- Job: the fixed upper housing of a two-axis joystick. It hangs under a panel, carries the pivot and stops the lever. 4,000 a year.
- Datum: pivot centre, z up.
- Panel: 70 mm hole, four M6 screws on a 61 mm square. A rubber skirt, 74.8 mm square inside, wraps this part and seals on its top at z = 12.
- Lever: 11.97 mm shaft, to stop at 20° on each axis, in a square pattern. Worst load 390 N at z = 142.
- A centring foot, 28 to 32 mm across its ring, rests flat at z = 15.
- Two yokes: shells of 14.5 mm radius, 7.9 mm journals along x and y, borne out to 19 mm. The lower housing meets this part at z = 0, with four M4 screws on a 29 mm square and round recesses 6.75 mm across, 1.4 deep.
- A sheet can, 70 mm across flats, 77 across corners, 1.5 thick, ends at z = 4.5 and needs locating.

The stop decides the material: 390 × 142 / 13.3 puts up to 4.2 kN on a short wall near the pivot. Zinc should take that, which a load test must prove, and it can be die cast with socket, gate and bosses in one shot, which 4,000 a year pays for.

The gate's walls lean 20°, so the shaft lies along them. The opening is 23.7 mm square at z = 15, and its rounded corners reach 14.5 mm from the axis, so the foot's 16 mm rim always stands on metal.

The flange is 75.5 mm square, which stretches the skirt by 0.7 mm. A round platform raises the seat to z = 15 and is hollow beneath, to keep the walls thin.

The socket has 14.55 mm radius and the half-round bearings are 8 mm across. Collars of 6.6 mm enter the lower housing's recesses and line up the bearing halves. A thin rim inside the can locates it with 0.4 mm of room. The M6 holes have 13 mm of thread, cored first and then tapped.

The model, in CadQuery:

```python
"""Body."""

from math import cos, radians, sqrt, tan
import cadquery as cq

DRAFT = 1
CAST_DRAFT = 2
TRAVEL = 20  # each way on both axes
SHAFT_D = 11.97
SOCKET_R = 14.55
SOCKET_LIFT = 0.1
RING_R = 17
BEARING_END = 19
BEARING_W = 12
GROOVE_D = 8
CONE_SEAT = 15
MOUNT_PITCH = 61
MOUNT_HOLE = (13, 15)
FLANGE, FLANGE_R, FLANGE_TOP, FLANGE_T, PLATFORM_D = 75.5, 5.5, 12, 3.5, 65.5
BOSS_D, BOSS_END = 12.5, -6
MOUNTS = [(x * MOUNT_PITCH / 2, y * MOUNT_PITCH / 2) for x in (-1, 1) for y in (-1, 1)]
SUPPORT_PITCH = 29
SUPPORT_HOLE = (10, 12)
DOWEL_D, DOWEL_H = 6.6, 1.2  # collars that line up the halves of the bearings
SUPPORT_SCREWS = [(x * SUPPORT_PITCH / 2, y * SUPPORT_PITCH / 2) for x in (-1, 1) for y in (-1, 1)]
CAN_FLATS = 70
CAN_D = 77
CAN_CORNER = 8
SHEET = 1.5


def up(z):
    """A workplane at height z that faces up."""
    return cq.Workplane("XY", origin=(0, 0, z))


def down(z):
    """A workplane at height z that faces down."""
    return cq.Workplane("YX", origin=(0, 0, z))


def taper(plane, d, h, draft=DRAFT):
    """Drafted pins or bosses, d across at the tip, that stand on the workplane's points."""
    root = d / 2 + h * tan(radians(draft))
    pin = cq.Solid.makeCone(root, d / 2, h)
    return plane.eachpoint(lambda loc: pin.moved(loc), True)


def tapped(plane, d, pitch, thread, depth):
    """Blind tapped holes that go into the workplane's points, with the drill's point."""
    core = (d - pitch) / 2
    hole = (
        cq.Workplane("XZ")
        .polyline([(0, 0), (0, -depth - core * 0.6), (core, -depth), (core, -thread), (d / 2, -thread), (d / 2, 0)])
        .close()
        .revolve(360, (0, 0, 0), (0, 1, 0))
        .val()
    )
    return plane.eachpoint(lambda loc: hole.moved(loc), True)


def rounded_square(side, r):
    return cq.Sketch().rect(side, side).vertices().fillet(r).reset()


def can_outline(inset):
    return (
        cq.Sketch()
        .circle(CAN_D / 2 - inset)
        .rect(CAN_FLATS - 2 * inset, CAN_FLATS - 2 * inset, mode="i")
        .vertices()
        .fillet(CAN_CORNER - inset)
        .reset()
    )


def gate():
    """The square gate: its walls lean by the lever's travel."""
    sections = []
    for z in (4, CONE_SEAT + 1):
        side = 2 * (z * tan(radians(TRAVEL)) + SHAFT_D / 2 / cos(radians(TRAVEL)))
        sections.append(rounded_square(side, 5.3).moved(cq.Location(cq.Vector(0, 0, z))))
    return cq.Workplane("XY").placeSketch(*sections).loft()


under = FLANGE_TOP - FLANGE_T
body = (
    up(under)
    .placeSketch(rounded_square(FLANGE, FLANGE_R))
    .extrude(FLANGE_T, taper=DRAFT)
    .union(taper(up(FLANGE_TOP), PLATFORM_D - 1, CONE_SEAT - FLANGE_TOP, 5))
    .union(taper(down(under).pushPoints(MOUNTS), BOSS_D - 0.8, under - BOSS_END, 1.5))
    .edges("<Z")
    .fillet(1.2)
)

# room for the can's corners
body = body.cut(
    cq.Workplane(obj=cq.Solid.makeCone(CAN_D / 2 + 0.8, CAN_D / 2 + 0.3, under - BOSS_END, cq.Vector(0, 0, BOSS_END)))
)

# rim that locates the can
rim = down(under).placeSketch(can_outline(SHEET + 0.3)).extrude(6, taper=DRAFT)
rim = rim.cut(up(under - 6).placeSketch(can_outline(SHEET + 2.2)).extrude(6, taper=CAST_DRAFT))
body = body.union(rim).cut(taper(up(under), PLATFORM_D - 7, FLANGE_T, 10))

# socket and the support's bosses
body = body.union(taper(down(FLANGE_TOP), 2 * RING_R - 0.4, FLANGE_TOP, CAST_DRAFT))
for turn in (45, -45):
    body = body.union(
        down(FLANGE_TOP).slot2D(SUPPORT_PITCH * sqrt(2) + 9, 9, turn).extrude(FLANGE_TOP, taper=CAST_DRAFT)
    )
for pad in ((2 * BEARING_END, BEARING_W), (BEARING_W, 2 * BEARING_END)):
    body = body.union(down(FLANGE_TOP).rect(*pad).extrude(FLANGE_TOP, taper=DRAFT))
body = body.union(taper(down(0).pushPoints(SUPPORT_SCREWS), DOWEL_D, DOWEL_H))

body = body.cut(up(SOCKET_LIFT).sphere(SOCKET_R)).cut(gate())

# The four bearings, half in the body and half in the support.
for plane in ("YZ", "XZ"):
    body = body.cut(cq.Workplane(plane).circle(GROOVE_D / 2).extrude(BEARING_END + 1, both=True))

body = body.cut(tapped(up(FLANGE_TOP).pushPoints(MOUNTS), 6, 1, *MOUNT_HOLE))
body = body.cut(tapped(down(-DOWEL_H).pushPoints(SUPPORT_SCREWS), 4, 0.7, *SUPPORT_HOLE))

result = body
```
